Two of the four propellers on a 57 g drone turn counter-clockwise, seen from above; this is that one. 400,000 a year, without spares.

It sits directly on a motor shaft, 1.0 mm in diameter, that stands 6.5 mm out of the motor's front face. Take that face as zero; a fixed boss, 2.4 mm across, stands 0.6 mm out of it. The motor's holder reaches up to +1.0 mm, and the aircraft's back, over which the blades lie when folded, to +1.5 mm. The disc may be 60 mm across at most. Folded, the next hub is 11.6 mm away, with its blades parallel, at 60° to the line between the hubs.

Lift wanted: 0.14 N in hover, 0.24 N at full throttle, where the motor gives about 1.2 mN m at some 26,000 rpm. It will hit furniture and fingers, and owners must be able to change it without tools.

Blades that hit things should bend and come back, so the material is polypropylene, injection moulded in one piece with the hub.

The disc is 55 mm, close to the limit, because a wider disc needs less power for the same lift. Two blades can lie parallel to the neighbour's: the widest chord is 6.7 mm, against 11.6 × sin 60° = 10.0 between their centre lines. Pitch falls from 32° near the hub to 12° at the tip, as the blade's speed rises outward.

An even blade would see 900 × (2,720 × 0.0275)² / 2 = 2.5 MPa from its own spin, which PP carries easily. Thickness, 0.8 mm over most of the outer half, is set by filling the mould rather than by load.

The hub starts 1.3 mm above the motor's face, clear of its holder, and grips about 4.5 mm of shaft. Its 0.95 mm bore is a press fit that should still pull off by hand, with a lead-in at the mouth.

The bore ends 5.2 mm above the hub's underside (6.5 − 1.3), where the shaft's tip stops it. With a bore right through, nothing would stop the hub at that height: pushed 0.7 mm further, it would rub on the motor's boss. The top that closes the bore is 1.5 mm thick, like the wall round it; a thicker one would cool last and sink.

Without a mark, only the slant of the blades would tell this propeller from its clockwise twin, which in its place would push the aircraft down. The closed top of the hub therefore carries a B, 1.5 mm high and raised by 0.2 mm. The twin's designer is asked for an A of the same size. Owners must also see which motor takes which, so the arms' designer is asked for the same letters, 3 mm high and raised by 0.2 mm, on top of each arm next to its motor: B where the motor turns counter-clockwise, A on the other two.

The part in CadQuery (millimetres):

```python
"""Propeller B. The motor's front face, zero in the brief, lies at z = 33.7."""

from math import radians, tan
import cadquery as cq

TIGHT = 0.05
SHAFT_D = 1.0
HUB_D, HUB_NECK_D, HUB_BOTTOM, HUB_TOP, BLADE_Z = 4.0, 3.0, 35.0, 41.7, 38.6
BORE_END = HUB_BOTTOM + 5.2                # the shaft's tip stops the hub here
# The letter B on the hub: its outline, the size and offset of its two openings, and how far it is raised
LETTER = [(-0.5, -0.75), (0.35, -0.75), (0.5, -0.6), (0.5, -0.15), (0.35, 0), (0.5, 0.15), (0.5, 0.6), (0.35, 0.75), (-0.5, 0.75)]
LETTER_OPENING, LETTER_OFFSET, LETTER_RAISE = (0.4, 0.3), 0.3, 0.2
BLADE = [(1.0, 2.6, 38, 1.3), (3.5, 4.2, 32, 1.1), (7.5, 5.9, 24, 0.95), (12.5, 6.7, 19, 0.85), (18.0, 6.3, 16, 0.8),
         (22.5, 5.0, 14, 0.8), (25.5, 3.4, 13, 0.8), (26.9, 2.0, 12, 0.78), (27.5, 0.8, 12, 0.65)]
AEROFOIL = [(0, 0.26), (0.08, 0.62), (0.22, 0.93), (0.55, 1.0), (0.85, 0.94), (0.96, 0.62), (1, 0.26)]
BLADE_CAMBER, BLADE_CONING, HUB_WAIST = 0.04, 1.3, BLADE_Z - 1.9


def slope(angle):
    return tan(radians(angle))


def turned(profile):
    """A profile of radii and heights revolved about the upright axis."""
    return cq.Workplane("YZ").polyline(profile).close().revolve(360, (0, 0), (0, 1))


def blade_section(radius, chord, pitch, thick):
    """A cambered aerofoil; the round leading edge, at +y, is the higher one."""
    def skin(side):
        heights = [(s - 0.5) * chord * slope(pitch) + 4 * s * (1 - s) * BLADE_CAMBER * chord + side * share * thick / 2 for s, share in AEROFOIL]
        return [cq.Vector(radius, (s - 0.5) * chord, BLADE_Z + radius * slope(BLADE_CONING) + z) for (s, _), z in zip(AEROFOIL, heights)]
    upper, lower = skin(1), skin(-1)[::-1]
    spread = [s for s, _ in AEROFOIL]
    return cq.Wire.assembleEdges([
        cq.Edge.makeSpline(upper, parameters=spread),
        cq.Edge.makeLine(upper[-1], lower[0]),
        cq.Edge.makeSpline(lower, parameters=[1 - s for s in reversed(spread)]),
        cq.Edge.makeLine(lower[-1], upper[0]),
    ])


def make_propeller_b():
    """Turns counter-clockwise, seen from above."""
    r = HUB_D / 2
    blade = cq.Workplane(obj=cq.Solid.makeLoft([blade_section(*station) for station in BLADE]))
    hub = (
        turned([(0, HUB_BOTTOM), (HUB_NECK_D / 2, HUB_BOTTOM), (r, HUB_WAIST), (r, BLADE_Z + 1), (r - 0.05, HUB_TOP), (0, HUB_TOP)])
        .faces(">Z").edges().fillet(0.8)
    )
    bore = (SHAFT_D - TIGHT) / 2
    shaft_hole = turned([(0, HUB_BOTTOM), (bore + 0.25, HUB_BOTTOM), (bore, HUB_BOTTOM + 0.4), (bore, BORE_END), (0, BORE_END)])
    # the letter that tells it from its clockwise twin
    letter = (
        cq.Workplane("XY", origin=(0, 0, HUB_TOP))
        .polyline(LETTER).close()
        .pushPoints([(0, LETTER_OFFSET), (0, -LETTER_OFFSET)])
        .rect(*LETTER_OPENING)
        .extrude(LETTER_RAISE)
    )
    return (
        hub.union(blade)
        .union(blade.rotate((0, 0, 0), (0, 0, 1), 180))
        .cut(shaft_hole)
        .union(letter)
    )


result = make_propeller_b()
```
